This piece shields the four propellers of a small quadcopter and holds its motors, boards and aerials together. Datum: craft centre, 7.5 mm above the floor, y forward. Motors with 9.4 mm bases hang at (±26.5, ±26.5), each by three M1.4 screws on a 6.6 mm circle, one towards x 0, from a deck plate whose underside is at z 16. The 40 mm propellers turn between z 0.7 and 5.2. Four board posts with 2.2 mm ends come up to z 7.5, 18.03 mm from the centre on both axes, each held by an M1.4 screw from above. A camera foot and an antenna foot stand at z 5.5, 26.5 mm ahead and behind, each with a 1.4 mm thread-forming screw. A 1.1 mm antenna wire passes (±22.6, -49.5, 3). In a 0.5 m drop the posts stop first, and 64 g on the motor seats may sink 8 mm. It must survive wall bumps. 1,500 a year are needed.

Bumps and folding call for a plastic that bends and recovers, so the guard is polypropylene, moulded in one shot. Each ring is 0.8 mm thick and 7.5 mm deep. Its bore opens from 40 mm to 42.9 mm at the mouth, which frees the core and leaves about 1 mm at the blade tips.

Four spokes per ring, 1.1 mm wide and 2 mm deep at the seat, thinning to 1.5 mm at the ring, arch up to a 1 mm seat with a haunch under its edge. The drop brings 0.064 × 9.81 × 0.5 = 0.31 J. I estimate that the spokes fold at 54 N in all and stop it in about 7 mm, still to be tested.

Curved bridges tie the rings together. Between them stand bars with 3.5 mm eyes, two of which carry the feet, and arches with 5 mm lugs that have a 0.4 mm deep seat to centre each post. The antenna eyelets are two half grooves, one open above and one below, so they need no side core. They are 0.08 mm narrower than the wire and pinch it.

The part in FreeCAD (millimetres):

```python
"""Guard."""

import FreeCAD as App
import Part
from FreeCAD import Vector
from math import atan2, cos, radians, sin, sqrt, tan

PUSH = 0.2  # play of a pilot in a printed or moulded piece
DRAFT = 1
MOTOR_XY = 26.5
STACK_SQUARE = 25.5  # standard whoop board pattern, turned 45 degrees
STACK_R = STACK_SQUARE / sqrt(2)
M14_CLEAR = 1.6
M14_PILOT = 1.15
MOTOR_PCD = 6.6  # standard three-hole M1.4 pattern of 08xx motors
COVER_BOSS_H = 2.9
GROMMET_H = 3
GROMMET_SQUEEZE = 0.2  # of each lip
GROMMET_ROOM = GROMMET_H - 2 * GROMMET_SQUEEZE
POST_BODY = 6.5
POST_NECK_D = 2.2
POST_PILOT = 0.4
POST_NECK = GROMMET_ROOM + POST_PILOT
POST_L = POST_BODY + 2 * POST_NECK
POST_Z = COVER_BOSS_H - POST_PILOT
LUG_Z = POST_Z + POST_L - POST_PILOT
MOUTH_Z = 7.5
RING_WALL, RING_H = 0.8, 7.5
RING_BORE = [(21.45, 0), (20.95, 3.6), (20, RING_H)]
SEAT_R, SEAT_T, SEAT_TOP, SEAT_HOLE = 5.3, 1, 16, 3.6
SPOKE_W, SPOKE_ROOT_R, SPOKE_FOOT_W = 1.1, 2.4, 3
SPOKE_H, SPOKE_BACK, SPOKE_BELLY = 2, (20.8, 7.3), (21, 3.9)  # the spokes carry plate and pack in a landing
BRIDGE_X, BRIDGE_R, BRIDGE_T, BRIDGE_H, BRIDGE_SWEEP = 39.8, 39, 1.05, 6, 19
GUSSET_R, GUSSET_FROM = 1.2, 9
BAR_W, BAR_H, EYE_D, EYE_BLEND = 1.1, 5.5, 3.5, 1
STAY_W, STAY_H = 1, 2.8
LUG_D, LUG_T = 5, 1.8
LUG_BAR_R, LUG_BAR_T, LUG_BAR_SWEEP = 20.3, 1.3, 26
ARCH_FOOT, ARCH_HEAD = (7.2, 8), (6.4, 6.8)
EYELET_W, EYELET_H, EYELET_BACK, EYELET_STEP, EYELET_GRIP = 3.4, 4.4, -51.3, 0.5, 0.08  # moulded on the rear rings, for the T antenna
BASE_D = 9.4
LEAD_IN = 0.1
ROTORS = {"front left": (-1, 1, 1, 59, "red"), "front right": (1, 1, -1, -2, "black"),
          "rear right": (1, -1, 1, 7, "red"), "rear left": (-1, -1, -1, 104, "black")}
DIPOLE_D = 1.1
DIPOLE_Z = 10.5
EYELET_R, EYELET_ANGLE = 23.3, 9.6  # about the ring's axis, from straight behind it
EYELET_AT = (MOTOR_XY - EYELET_R * sin(radians(EYELET_ANGLE)), -MOTOR_XY - EYELET_R * cos(radians(EYELET_ANGLE)))
ORIGIN, X, Y, Z = Vector(0, 0, 0), Vector(1, 0, 0), Vector(0, 1, 0), Vector(0, 0, 1)


def line(a, b):
    return Part.LineSegment(a, b).toShape()


def arc_about(centre, a, b):
    """The shorter arc from a to b about a centre."""
    way = (a + b) * 0.5 - centre
    middle = centre + way * ((a - centre).Length / way.Length)
    return Part.Arc(a, middle, b).toShape()


def level_arc(start, end):
    """An arc in the XZ plane that leaves its start level and falls to its end."""
    run, drop = end[0] - start[0], start[1] - end[1]
    r, half = (run ** 2 + drop ** 2) / (2 * drop), atan2(drop, run)
    middle = Vector(start[0] + r * sin(half), 0, start[1] - r * (1 - cos(half)))
    return Part.Arc(Vector(start[0], 0, start[1]), middle, Vector(end[0], 0, end[1])).toShape()


def polyline(*points):
    """Lines in the XZ plane."""
    return Part.makePolygon([Vector(x, 0, z) for x, z in points])


def rectangle(x0, x1, y0, y1, z):
    return Part.makePolygon([Vector(x0, y0, z), Vector(x1, y0, z), Vector(x1, y1, z), Vector(x0, y1, z), Vector(x0, y0, z)])


def drafted(low, high):
    """A solid between two outlines, with flat walls between their straight edges."""
    faces = []
    for face in Part.makeLoft([low, high], True, True).Faces:
        if not isinstance(face.Surface, (Part.Plane, Part.Cone)):
            corners = [v.Point for v in face.OuterWire.OrderedVertexes]
            face = Part.Face(Part.makePolygon(corners + corners[:1]))
        faces.append(face)
    return Part.makeSolid(Part.Shell(faces))


def motor_places():
    """One screw of each motor points to the centre line."""
    return [App.Placement(Vector(side * MOTOR_XY, end * MOTOR_XY, 0), App.Rotation(Z, 0 if side < 0 else 180))
            for side, end, *_ in ROTORS.values()]


def ring_section():
    bore = [Vector(r, 0, z) for r, z in RING_BORE]
    skin = [Vector(r + RING_WALL, 0, z) for r, z in RING_BORE]
    return Part.Face(Part.Wire([Part.Arc(*bore).toShape(), line(bore[2], skin[2]),
                                Part.Arc(*skin).toShape(), line(skin[0], bore[0])]))


def spoke_web():
    """The seat and its four spokes, seen from above."""
    top_r = RING_BORE[-1][0]
    w, foot_w, rim_r, end = SPOKE_W / 2, SPOKE_FOOT_W / 2, top_r + 0.2, top_r + 3
    root_y = w + SPOKE_ROOT_R
    root_x = sqrt((SEAT_R + SPOKE_ROOT_R) ** 2 - root_y ** 2)
    seat_x, seat_y = [v * SEAT_R / (SEAT_R + SPOKE_ROOT_R) for v in (root_x, root_y)]
    foot_x, rim_x = sqrt(rim_r ** 2 - w ** 2), sqrt(rim_r ** 2 - foot_w ** 2)
    edges = []
    for c, s in ((1, 0), (0, 1), (-1, 0), (0, -1)):
        def at(x, y):
            return Vector(c * x - s * y, s * x + c * y, 0)
        edges += [
            arc_about(at(root_x, -root_y), at(seat_x, -seat_y), at(root_x, -w)),
            line(at(root_x, -w), at(foot_x, -w)),
            arc_about(ORIGIN, at(foot_x, -w), at(rim_x, -foot_w)),
            line(at(rim_x, -foot_w), at(end, -foot_w)),
            line(at(end, -foot_w), at(end, foot_w)),
            line(at(end, foot_w), at(rim_x, foot_w)),
            arc_about(ORIGIN, at(rim_x, foot_w), at(foot_x, w)),
            line(at(foot_x, w), at(root_x, w)),
            arc_about(at(root_x, root_y), at(root_x, w), at(seat_x, seat_y)),
            arc_about(ORIGIN, at(seat_x, seat_y), at(seat_y, seat_x)),
        ]
    return Part.Face(Part.Wire(edges))


def duct():
    """A flared ring, with four spokes that arch up to the motor seat."""
    under, root = SEAT_TOP - SEAT_T, SEAT_R + 0.6
    seat = polyline((root, SEAT_TOP - SPOKE_H), (BASE_D / 2 + PUSH, under), (0, under), (0, SEAT_TOP), (root, SEAT_TOP))
    back = level_arc((root, SEAT_TOP), SPOKE_BACK)
    foot = polyline(SPOKE_BACK, (SPOKE_BELLY[0] + 0.3, SPOKE_BELLY[1]), SPOKE_BELLY)
    belly = level_arc((root, SEAT_TOP - SPOKE_H), SPOKE_BELLY)
    dish = Part.Face(Part.Wire(seat.Edges + [back] + foot.Edges + [belly])).revolve(ORIGIN, Z, 360)
    dish = dish.rotated(ORIGIN, Z, 45)  # its seam lies between the spokes
    spokes = dish.common(spoke_web().extrude(Vector(0, 0, SEAT_TOP + 1)))
    ring = ring_section().revolve(ORIGIN, Z, 360).rotated(ORIGIN, Z, -19.7)  # its seam lies under the end of a lug bar
    part = spokes.fuse(ring).removeSplitter()
    bottom = SEAT_TOP - 2 * SEAT_T
    part = part.cut(Part.makeCylinder(SEAT_HOLE / 2, 2 * SEAT_T, Vector(0, 0, bottom)))
    for angle in (0, 120, 240):
        x, y = MOTOR_PCD / 2 * cos(radians(angle)), MOTOR_PCD / 2 * sin(radians(angle))
        part = part.cut(Part.makeCylinder(M14_CLEAR / 2, 2 * SEAT_T, Vector(x, y, bottom)))
    return part


def arch_room():
    """The room under a board lug, and the seat that centres its post."""
    sections = [rectangle(STACK_R - length / 2, STACK_R + length / 2, -width / 2, width / 2, z)
                for (length, width), z in ((ARCH_FOOT, 0), (ARCH_HEAD, LUG_Z - MOUTH_Z))]
    seat = Part.makeCone((POST_NECK_D + PUSH) / 2 + LEAD_IN, (POST_NECK_D + PUSH) / 2, POST_PILOT,
                         Vector(STACK_R, 0, LUG_Z - MOUTH_Z))
    return Part.makeLoft(sections, True, True).fuse(seat)


def curved_wall(centre, r0, r1, height, start, sweep):
    """A drafted wall between two radii about a point on the x axis."""
    lean = height * sin(radians(DRAFT))
    section = Part.Face(polyline((r0, 0), (r1, 0), (r1 - lean, height), (r0 + lean, height), (r0, 0)))
    wall = section.revolve(ORIGIN, Z, sweep)
    return wall.transformed(App.Placement(Vector(centre, 0, 0), App.Rotation(Z, start)).toMatrix())


def duct_room(height):
    """The room within the middle of a ring's wall, which nothing on its outside may enter."""
    middle = [(r + RING_WALL / 2, z) for r, z in RING_BORE]
    return turned((0, 0), *[(2 * r, z) for r, z in middle], (2 * middle[-1][0] + 2, height), (0, height))


def bar_outline(z):
    """The cross bar with its eye, at a height."""
    inset = z * tan(radians(DRAFT))
    w, end, eye, blend = BAR_W / 2 - inset, 7 - inset, EYE_D / 2 - inset, EYE_BLEND + inset
    blend_x = w + blend
    blend_y = sqrt((eye + blend) ** 2 - blend_x ** 2)
    eye_x, eye_y = [v * eye / (eye + blend) for v in (blend_x, blend_y)]
    edges = []
    for side in (1, -1):
        def at(x, y):
            return Vector(MOTOR_XY + side * x, side * y, z)
        edges += [
            line(at(w, -end), at(w, -blend_y)),
            arc_about(at(blend_x, -blend_y), at(w, -blend_y), at(eye_x, -eye_y)),
            Part.Arc(at(eye_x, -eye_y), at(eye, 0), at(eye_x, eye_y)).toShape(),
            arc_about(at(blend_x, blend_y), at(eye_x, eye_y), at(w, blend_y)),
            line(at(w, blend_y), at(w, end)),
            line(at(w, end), at(-w, end)),
        ]
    return Part.Wire(edges)


def bridge():
    """What ties two rings together: outer bridge with gussets, cross bar with eye, stay, and the arch with the board lug."""
    centre, lug_top = BRIDGE_X + BRIDGE_R, LUG_Z - MOUTH_Z + LUG_T
    nook = BRIDGE_R + BRIDGE_T + GUSSET_R - 0.15
    pieces = []
    for start, angle in ((180 - BRIDGE_SWEEP, 180 - GUSSET_FROM), (180 + GUSSET_FROM, 180 + GUSSET_FROM)):
        gusset = curved_wall(centre, BRIDGE_R + 0.3, nook + 1, BRIDGE_H, start, BRIDGE_SWEEP - GUSSET_FROM)
        at = Vector(centre + nook * cos(radians(angle)), nook * sin(radians(angle)), 0)
        pieces.append(gusset.cut(Part.makeCone(GUSSET_R, GUSSET_R + 0.1, BRIDGE_H, at)))
    pieces.append(curved_wall(centre, BRIDGE_R, BRIDGE_R + BRIDGE_T, BRIDGE_H, 180 - BRIDGE_SWEEP, 2 * BRIDGE_SWEEP))
    pieces.append(drafted(bar_outline(0), bar_outline(BAR_H)))
    stay = []
    for z in (0, STAY_H):
        inset = z * tan(radians(DRAFT))
        stay.append(rectangle(MOTOR_XY + inset, BRIDGE_X - BRIDGE_T / 2 - inset, -STAY_W / 2 + inset, STAY_W / 2 - inset, z))
    pieces.append(drafted(*stay))
    pieces.append(curved_wall(0, LUG_BAR_R - LUG_BAR_T / 2, LUG_BAR_R + LUG_BAR_T / 2, lug_top, -LUG_BAR_SWEEP, 2 * LUG_BAR_SWEEP))
    lug_at = Vector(STACK_R, 0, lug_top - LUG_T)
    pieces.append(Part.makeCylinder(LUG_D / 2, LUG_T, lug_at))
    part = pieces[0].multiFuse(pieces[1:]).removeSplitter()
    part = part.cut(Part.makeCylinder(M14_CLEAR / 2, LUG_T, lug_at))
    part = part.cut(arch_room())
    part = part.cut(Part.makeCone(M14_PILOT / 2 - 0.02, M14_PILOT / 2 + 0.02, BAR_H, Vector(MOTOR_XY, 0, 0)))
    for y in (-MOTOR_XY, MOTOR_XY):
        part = part.cut(duct_room(lug_top + 0.2).translated(Vector(MOTOR_XY, y, 0)))
    return part


def eyelet_groove(way):
    """Half of the right eyelet's passage: way 1 is its outer half, open below, and -1 its inner half, open above."""
    r = (DIPOLE_D - EYELET_GRIP) / 2
    low, high = sorted((0, -way * EYELET_H))
    slot = Part.Wire([
        line(Vector(0, r, low), Vector(0, r, high)),
        Part.Arc(Vector(0, r, high), Vector(0, 0, high + r), Vector(0, -r, high)).toShape(),
        line(Vector(0, -r, high), Vector(0, -r, low)),
        Part.Arc(Vector(0, -r, low), Vector(0, 0, low - r), Vector(0, r, low)).toShape(),
    ])
    groove = Part.Face(slot).extrude(Vector(way * EYELET_W * 0.6, 0, 0))
    place = App.Placement(Vector(*EYELET_AT, DIPOLE_Z - MOUTH_Z), App.Rotation(Z, -EYELET_ANGLE))
    return groove.transformed(place.toMatrix())


def eyelet_outline(z):
    """The stepped block of the eyelet, at a height."""
    inset = z * tan(radians(DRAFT))
    w, nook = EYELET_W / 2 - inset, 0.001  # the draft opens the step's inner corner into a cone

    def at(x, y):
        return Vector(EYELET_AT[0] + x, EYELET_BACK + y, z)

    corners = [at(inset, EYELET_STEP - nook), at(inset, inset), at(w, inset), at(w, 5 - inset),
               at(-w, 5 - inset), at(-w, EYELET_STEP + inset), at(-nook, EYELET_STEP + inset)]
    step = arc_about(at(-nook, EYELET_STEP - nook), corners[-1], corners[0])
    sides = [line(a, b) for a, b in zip(corners, corners[1:])]
    return Part.Wire(sides[2:] + [step] + sides[:2])


def eyelet():
    """A block on the right rear ring. Its two grooves make a passage that needs no side core."""
    part = drafted(eyelet_outline(0), eyelet_outline(EYELET_H))
    part = part.cut(duct_room(RING_H + 1).translated(Vector(MOTOR_XY, -MOTOR_XY, 0)))
    for way in (-1, 1):
        part = part.cut(eyelet_groove(way))
    return part


def turned(*profile):
    """A solid of revolution about z from (diameter, z) corners."""
    corners = [(d / 2, z) for d, z in profile]
    return Part.Face(polyline(*corners, corners[0])).revolve(ORIGIN, Z, 360)


one_duct = duct()
other_duct = one_duct.mirror(ORIGIN, Y)
ducts = [d.transformed(place.toMatrix())
         for d, place in zip((one_duct, other_duct, one_duct, other_duct), motor_places())]
right_bridge = bridge()
bridges = [right_bridge, right_bridge.mirror(ORIGIN, X)]
bridges += [b.mirror(ORIGIN, Vector(1, -1, 0)) for b in bridges]
right_eyelet = eyelet()
eyelets = [right_eyelet, right_eyelet.mirror(ORIGIN, X)]

result = ducts[0].multiFuse(ducts[1:] + bridges + eyelets).removeSplitter()
Part.show(result)
```
